A robot's wrist swings in a fork. A gear in one arm of the fork locates it endways; in the other arm a ball bearing, 40 × 52 × 7 mm, only supports it. Your part holds that bearing's outer ring in the fork.

Datum is the wrist axis at the fork arm's outer face, outwards positive. The arm has a 68 mm through bore, 9 mm deep, and four M4 threads on a 76 mm circle at 45°. The bearing sits from −5 to +2. A hollow journal with cables in it ends at +3, and the cables must get out past your part. A screw boss stands 42.5 mm from the axis. The bearing carries about 350 N across the axis with the arm at rest. It must never be squeezed endways. We build 1,500 a year.

Since the gear already fixes the wrist endways, this ring has to float. I bore the pocket 52.02 mm wide and 7.5 mm deep for a ring 52 mm by 7, which leaves half a millimetre of end room. A lip with a 49 mm opening closes the pocket outside and lets the cables through.

The spigot is 67.95 mm in the 68 mm bore and 5 mm long, so the bearing sits partly inside the fork and the cap stands out only 5 mm. Between bearing and fork there are 8 mm of metal. Over the ring's seat 350 N is only about 1 MPa, so aluminium will do.

The flange is 84 mm across, which clears the boss by half a millimetre, with four 4.5 mm holes. Everything but those holes is turned.

The part in CadQuery (millimetres):

```python
"""Bearing cap. z = 0 is the spigot's inner end, 5 mm inside the fork arm's outer face; z points outwards."""

import cadquery as cq

CLEAR = {3: 3.4, 4: 4.5, 5: 5.5, 6: 6.6, 8: 9, 10: 11, 12: 13.5, 14: 15.5}
LEAD_IN = 0.5

result = (
    cq.Workplane("XY")
    .circle(67.95 / 2)
    .extrude(5)
    .faces(">Z")
    .workplane()
    .circle(84 / 2)
    .extrude(5)
    .faces(">Z")
    .workplane()
    .hole(49)
    # the outer ring floats, as the reducer locates the wrist
    .faces("<Z")
    .workplane()
    .hole(52.02, 7.5)
    # lead-ins: the small bore, the flange's rim and the spigot's end
    .edges(cq.selectors.RadiusNthSelector(0))
    .chamfer(LEAD_IN)
    .edges(cq.selectors.RadiusNthSelector(-1))
    .chamfer(LEAD_IN)
    .faces("<Z")
    .edges()
    .chamfer(LEAD_IN)
    # screw holes
    .faces(">Z")
    .workplane()
    .polarArray(76 / 2, 45, 360, 4)
    .hole(CLEAR[4])
)
```
